A dust filter lies over a port in a steel deck, and a blower draws air up through it. This part holds the filter down and carries the blower.

- Datum: filter centre, on the deck's top face.
- Filter: 136 × 368, 48 high with a 6 mm foam gasket that should be squeezed to 4. Its top is recessed 8 mm inside a 10 mm rim.
- Deck: M5 threads at (±45, ±210), the second number along the filter's length.
- Blower: 0.7 kg, mouth 90, four M4 screws at (±52.5, ±52.5).
- Separate plates close the two long sides, 138 apart.
- The filter is changed with hand tools.
- Dry dust, vibration; 200 a year.

One bent strip can be lid, walls and feet together. It is 3 mm S235, stiff enough to carry the blower and easy to weld to the closing plates.

Four bends make a hat section. The inside is 46 high: when the feet are screwed down, the 48 mm filter is pressed by 2 mm, which is the squeeze its gasket wants. No separate clamp is needed. The inside length of 374 leaves 3 mm at each end of the filter. The feet reach out to ±223, so the deck screws at ±210 are free of the walls.

The top has a 90 mm hole to match the blower's mouth. Three millimetres is thin for M4 threads, so the four blower holes are 5.4 for pressed-in nuts. The nuts stand 2 mm inside, within the filter's recess.

The model, in FreeCAD:

```python
"""Filter hood."""

import FreeCAD as App
import Part
from FreeCAD import Vector

SHEET_T = 3
CLINCH_HOLE = {4: 5.4, 5: 6.4}
FILTER_SIZE = (136, 370, 50)
FILTER_SCREWS = [(x, y) for x in (-45, 45) for y in (-210, 210)]


def square(half, centre=(0, 0)):
    return [(centre[0] + u, centre[1] + v) for u in (-half, half) for v in (-half, half)]


def outline(points, x):
    """A closed sketch of (y, z) points at x; a third number rounds that square corner."""
    corners = [Vector(x, p[0], p[1]) for p in points]
    runs = []
    for k, p in enumerate(corners):
        if len(points[k]) == 2:
            runs.append([p])
            continue
        r = points[k][2]
        a = (corners[k - 1] - p).normalize()
        b = (corners[(k + 1) % len(corners)] - p).normalize()
        runs.append([p + a * r, p + (a + b) * (r * (1 - 0.5 ** 0.5)), p + b * r])
    edges = []
    for run, following in zip(runs, runs[1:] + runs[:1]):
        if len(run) == 3:
            edges.append(Part.Arc(*run).toShape())
        edges.append(Part.LineSegment(run[-1], following[0]).toShape())
    return Part.Face(Part.Wire(edges))


def holes(d, points):
    return [Part.makeCylinder(d / 2, FILTER_SIZE[2] + 2, Vector(x, y, -1)) for x, y in points]


def filter_hood_line(t):
    """The line that runs t outside the inner face of the hood, with its bend radii."""
    half, top = FILTER_SIZE[1] / 2 + 2, FILTER_SIZE[2] - 4
    foot, shoulder = 2 * SHEET_T - t, SHEET_T + t
    return [
        (-half - 36, t),
        (-half - t, t, foot),
        (-half - t, top + t, shoulder),
        (half + t, top + t, shoulder),
        (half + t, t, foot),
        (half + 36, t),
    ]


FAN_HOLES = square(52.5)

width = FILTER_SIZE[0] + 2
section = filter_hood_line(0) + filter_hood_line(SHEET_T)[::-1]
cover = outline(section, -width / 2).extrude(Vector(width, 0, 0))
cover = cover.cut(
    holes(5.5, FILTER_SCREWS)
    + holes(90, [(0, 0)])
    + holes(CLINCH_HOLE[4], FAN_HOLES)
)

result = cover
Part.show(result)
```
